Design the lower end of the drive link in a rocking shaker: the piece between the crank pin's bearing and the link's rod.

The bearing is a sealed 625, 5 x 16 x 5 mm, with an inner ring 8.5 mm across. It must not creep or work out sideways. The rod is M5, 50 mm long, and points straight up from the bearing's centre. The fitting on its other end starts 58 mm above that centre, and both ends should hold at least 8 mm of thread, with a little left to adjust.

Room: the crank's face is 4 mm from the bearing's near side, and at the bottom of the stroke the machine's floor is 20 mm below the bearing's centre.

The link carries 130 N in push and pull, 70 times a minute, for years. It runs dry. 3,000 are needed a year.

130 N is little: the metal left beside the bearing is over 90 mm², so the stress stays under 2 MPa. Bearing and thread set the size, and aluminium 6061-T6 is ample. I saw blanks from 25 x 10 mm bar and mill them.

The bearing is pressed into a K7 seat against a 2.5 mm shoulder. The shoulder's 14 mm bore keeps well clear of the inner ring. On the other side a circlip in a 16.8 x 1.1 mm groove locks it, with 1.4 mm of metal outside the groove. At 10 mm thick and centred on the bearing, the block clears the crank by 1.5 mm.

Its top face is 25 mm above the centre. That leaves 33 mm of bare rod, so a 50 mm rod has 8.5 mm in each end. The M5 thread is 10 mm deep for adjustment, and its drill stops 4 mm short of the seat. Below the centre the block reaches 12.5 mm, inside the 20 mm allowed.

CAD program (CadQuery, mm):

```python
"""Big end, lying flat: the origin is the bearing's centre, Z runs along the crank pin, and +Y is up, towards the rod."""

import cadquery as cq

BEARING_D = 16
BEARING_W = 5
CLIP_GROOVE = 16.8
CLIP_SLOT = 1.1
BIG_END_W, BIG_END_T, BIG_END_L, BIG_END_HOLE, BIG_END_TAP = 25, 10, 25, 14, 10

end = (
    cq.Workplane("XY")
    .box(BIG_END_W, BIG_END_W / 2 + BIG_END_L, BIG_END_T, centered=(True, False, True))
    .translate((0, -BIG_END_W / 2, 0))
    .faces(">Z")
    .workplane(origin=(0, 0, 0))
    .cboreHole(BIG_END_HOLE, BEARING_D, (BIG_END_T + BEARING_W) / 2)  # K7
)

clip_groove = (
    cq.Workplane("XY")
    .workplane(offset=BEARING_W / 2)
    .circle(CLIP_GROOVE / 2)
    .extrude(CLIP_SLOT)
)
end = end.cut(clip_groove)

end = (
    end.faces(">Y")
    .workplane(origin=(0, 0, 0))
    .hole(2 * 2.5, BIG_END_TAP)  # M5
    .faces(">Y")
    .workplane(origin=(0, 0, 0))
    .hole(2 * 2.1, BIG_END_TAP + 3)
)

result = end
```
